Please design the cover that closes the top and both long sides of a mains power unit, and carries it from a shoulder strap. We need 3,000 a year.

The datum is the centre of the chassis floor's underside: x along, y across, z up. The chassis is 194 mm long and 82.2 mm wide, and its end walls reach z = 133. On each side it has M3 nuts at x = ±84, z = 7 and at x = ±90, z = 65. On top go two strap lugs, each fixed by two M3 clinch nuts (4.2 mm holes) at x = ±91, y = ±25. An M4 clinch earth stud (4 mm hole) sits at x = -60, y = 0.

Each lug pulls up with 50 N. The cover must be earthed and stand workshop knocks. The outside may be 230 x 100 mm, and 145 mm high. Our folder can't make a channel deeper than it is wide.

The cover has to be a stiff, earthed skin that lifts off for service, so it is one U of 1 mm DC01 steel, powder coated, with the earth stud's seat left bare.

It is 85 mm wide outside, which leaves 0.4 mm a side over the chassis for the coat. The legs are 135 mm deep. That is deeper than the base is wide, so the blank is laser cut and then pressed to shape in a die with a 1 mm inside radius. The side holes are pierced after forming, so the bends' scatter doesn't move them. They are 4 mm for M3 screws, which takes up what error remains.

At 200 mm long it stands 3 mm past each end wall, and its roof clears the walls by 1 mm. The lugs' nuts are clinched from inside, 16.5 mm from the side walls, so the strap's pull has a short way to the legs. The roof still needs a pull test.

CAD program (FreeCAD, mm):

```python
"""Cover. Here z = 0 lies 7 mm below the chassis floor's underside, so each z is 7 mm more than from the brief's datum."""

import FreeCAD as App
import Part
from FreeCAD import Vector

BOX_L, BOX_W, FLOOR_Z, TOP_Z = 200, 85, 7, 142
SHEET = 1
BEND_R = 1
COVER_SCREWS = [(-84, 14), (84, 14), (-90, 72), (90, 72)]  # x, z
CLINCH_HOLE = 4.2
COVER_HOLE = 4
EARTH_HOLE = 4
COVER_EARTH_X = -60
LUG_X = 91
LUG_HOLES = 50


def block(half, z, tips, r):
    """A block along x, with its two long top edges rounded."""
    box = Part.makeBox(BOX_L, 2 * half, z - tips, Vector(-BOX_L / 2, -half, tips))
    edges = [
        e for e in box.Edges
        if abs(e.CenterOfMass.z - z) < 1e-6 and abs(e.CenterOfMass.x) < 1e-6
    ]
    return box.makeFillet(r, edges)


def channel(half, z, tips):
    """A U of the box's sheet, from its outside sizes."""
    outside = block(half, z, tips, BEND_R + SHEET)
    inside = block(half - SHEET, z - SHEET, tips, BEND_R)
    return outside.cut(inside)


cover = channel(BOX_W / 2, TOP_Z, FLOOR_Z)

holes = [
    Part.makeCylinder(COVER_HOLE / 2, 2 * BOX_W, Vector(x, -BOX_W, z), Vector(0, 1, 0))
    for x, z in COVER_SCREWS
]
for x in (-LUG_X, LUG_X):
    for y in (-LUG_HOLES / 2, LUG_HOLES / 2):
        holes.append(Part.makeCylinder(CLINCH_HOLE / 2, 3 * SHEET, Vector(x, y, TOP_Z - 2 * SHEET)))
holes.append(Part.makeCylinder(EARTH_HOLE / 2, 3 * SHEET, Vector(COVER_EARTH_X, 0, TOP_Z - 2 * SHEET)))

result = cover.cut(holes)
Part.show(result)
```
